An encoder lead leaves a motor's plastic cap at right angles to a sloping roof. Design the piece that closes this outlet and holds the lead when someone pulls or twists it.

Measure from the middle of the roof's front edge, up the slope:
- The roof is 17.9 mm long, 22.8 mm wide in front and 22.4 mm at the rear, where the cap's back falls away at 57° to the roof. Sides and back should run on flush.
- The lead, 6 mm thick, comes out 8.9 mm up. A metal ferrule is crimped on it, its underside level with the roof: a hexagon 7.2 mm across flats, 1.5 mm high, flats facing the sides.
- Round the lead, a rubber grommet of 9.2 mm stands 0.4 mm proud and must be pressed flat.
- Two pilot holes for 2.2 mm thread-forming screws lie 7.3 mm either side of the lead.

Stay within 6 mm of the roof, screw heads included. Splashes and dust; 20,000 a year.

The shape is all slopes and a hexagon, which a mould gives free at this volume. Glass-filled PBT keeps its stiffness in a warm motor.

The plate is 3 mm thick. Half of that is a hexagon pocket, 7.45 mm across flats and 1.5 mm deep, over the ferrule. Its flats stop a twist, and its ceiling stops a pull, since the hole above is only 6.4 mm. That hole flares to 7.8 mm at the top, so the lead doesn't bend over a sharp edge.

The pocket's corners reach 8.6 mm, so the underside still covers the grommet's rim at 9.2 mm and squeezes it.

The screw holes are 2.4 mm, with 2.4 mm of plastic between each and the pocket. With spring washers, the heads end 5.3 mm above the roof. Sides and rear follow the cap, the front leans back by 38°, and the outer edges are rounded by 0.5 mm.

CAD program (CadQuery, mm):

```python
"""Cable clamp. Lies on the roof, its sides and rear flush with the cap's."""

from math import cos, radians, sin, tan
import cadquery as cq

CLEARANCE = {2: 2.4, 2.5: 2.9, 3: 3.4}
REAR_Z = 79
CAP_GASKET_T = 0.5
CAP_Z = REAR_Z + CAP_GASKET_T
CAP_END_Z = 102
CAP_ARM = 11.8
CAP_DRAFT = 0.7
LEDGE_W = 0.4
ROOF_Y, ROOF_ANGLE, ROOF_REAR_Y, ROOF_REAR_ANGLE = 22.9, 25, 26.5, 32
CLAMP_T, CLAMP_NOSE_ANGLE, OUTLET_AT, CLAMP_SCREW_X = 3, 38, 8.9, 7.3
ENCODER_LEAD_D = 6
CRIMP_RING_AF = 7.2
CRIMP_RING_L = 1.5


def polar(r, angle):
    return r * cos(radians(angle)), r * sin(radians(angle))


def lean(depth, angle):
    return depth * tan(radians(angle))


def half_section(*points):
    """The half section of a turned shape, from (diameter, z) pairs."""
    return cq.Workplane("XZ").polyline([(d / 2, z) for d, z in points]).close()


def turned(*points):
    return half_section(*points).revolve(360, (0, 0, 0), (0, 1, 0))


RIDGE_ANGLE = ROOF_ANGLE + ROOF_REAR_ANGLE
ROOF_L = (
    (ROOF_REAR_Y - ROOF_Y) * cos(radians(ROOF_REAR_ANGLE))
    + (CAP_END_Z - CAP_Z) * sin(radians(ROOF_REAR_ANGLE))
) / sin(radians(RIDGE_ANGLE))


def hexagon(across_flats):
    """Its flats face along X."""
    corner_r = across_flats / 2 / cos(radians(30))
    return cq.Workplane("XY").polyline([polar(corner_r, 30 + 60 * i) for i in range(6)]).close()


def clamp_pocket():
    """Holds the lead's ferrule against a pull and a twist."""
    return (
        hexagon(CRIMP_RING_AF + 0.25)
        .extrude(CRIMP_RING_L, taper=1)
        .translate((0, OUTLET_AT, 0))
    )


def clamp_holes():
    outlet = turned(
        (0, CRIMP_RING_L),
        (ENCODER_LEAD_D + 0.4, CRIMP_RING_L),
        (ENCODER_LEAD_D + 0.6, CLAMP_T - 0.6),
        (ENCODER_LEAD_D + 1.8, CLAMP_T),
        (0, CLAMP_T),
    ).translate((0, OUTLET_AT, 0))
    screws = (
        cq.Workplane("XY")
        .pushPoints([(side * CLAMP_SCREW_X, OUTLET_AT) for side in (-1, 1)])
        .circle(CLEARANCE[2] / 2)
        .extrude(CLAMP_T)
    )
    return clamp_pocket().union(outlet).union(screws)


front = CAP_ARM - LEDGE_W
rear = front - lean(ROOF_L * cos(radians(ROOF_ANGLE)), CAP_DRAFT)

# side view, with the sloping nose and rear
profile = (
    cq.Workplane("YZ")
    .polyline([
        (0, 0),
        (ROOF_L, 0),
        (ROOF_L - lean(CLAMP_T, 90 - RIDGE_ANGLE), CLAMP_T),
        (lean(CLAMP_T, CLAMP_NOSE_ANGLE), CLAMP_T),
    ])
    .close()
    .extrude(CAP_ARM, both=True)
)

clamp = (
    cq.Workplane("XY")
    .polyline([(-front, 0), (front, 0), (rear, ROOF_L), (-rear, ROOF_L)])
    .close()
    .extrude(CLAMP_T, taper=4)
    .intersect(profile)
    .edges("not <Z")
    .fillet(0.5)
    .cut(clamp_holes())
)

result = clamp
```
